- Two of these lock a rotary table's round platter to its body. Each turns the pull of a screw into pressure on the platter's rim.
- Datums: the platter's axis, and the level of its underside.
- The body offers a flat cast iron lug at that level, 26 mm wide and reaching 91 mm from the axis. An M8 screw with a 12 mm head stands in it at 82.5 mm.
- The platter's rim has a radius of 75 mm. A groove in it, 70 mm in radius, runs from 10.5 to 18 mm above the underside. The lip below the groove takes the pressure.
- The screw pulls with about 2.4 kN. At least 900 N must reach the lip.
- A quarter turn of the screw, 0.3 mm of lift, must free the platter, which then turns past without rubbing hard.
- Chips and coolant are constant.
- Yearly quantity: 3,000.

The block is a small lever: its heel stands on the lug, its toe lies on the platter's lip, and the screw pulls between them. The share at the toe depends on where the heel touches. The underside is therefore cut back by 0.5 mm, except for a 2 mm strip at the outer edge.

That strip is 7.5 mm from the screw and the middle of the toe 9.75 mm. The toe gets 7.5 / 17.25 = 43% of 2.4 kN, or about 1,040 N, above the 900 N asked.

The toe is 4.5 mm thick, which leaves 3 mm to the groove's roof. At its root the bending is 1,040 x 2.75 / 88 mm³ = 33 MPa. Toe and body follow the platter's curve with 0.5 mm of clearance.

The block is 26 mm square before the curves are cut and 15 mm high, with an 8.5 mm hole. All its faces can be milled from C45 flat bar in two set-ups. Satin chrome keeps off rust.

The part in OpenSCAD (millimetres):

```openscad
// Clamp block. The screw is at the origin; the heel stands on the lug and the toe lies on the platter's lip.

$fn = 96;

CLEAR = 8.5;  // M8
LUG_W = 26;
LUG_R = 91;
PLATTER_R = 75;
GROOVE_R = 70;
LIP_H = 10.5;
CLAMP_R = 82.5;
CLAMP_H = 15;
CLAMP_GAP = 0.5;
HEEL_W = 2;
HEEL_H = 0.5;

back = LUG_R - CLAMP_R;
eps = 0.01;

module block() {
    difference() {
        translate([back - LUG_W, -LUG_W / 2, 0])
            cube([LUG_W, LUG_W, CLAMP_H]);

        translate([-CLAMP_R, 0, -eps]) {
            cylinder(r = GROOVE_R + CLAMP_GAP, h = CLAMP_H + 2 * eps, $fn = 360);
            cylinder(r = PLATTER_R + CLAMP_GAP, h = LIP_H + eps, $fn = 360);
        }

        translate([back - HEEL_W - LUG_W, -LUG_W / 2 - eps, -eps])
            cube([LUG_W, LUG_W + 2 * eps, HEEL_H + eps]);

        translate([0, 0, -eps])
            cylinder(d = CLEAR, h = CLAMP_H + 2 * eps);
    }
}

block();
```
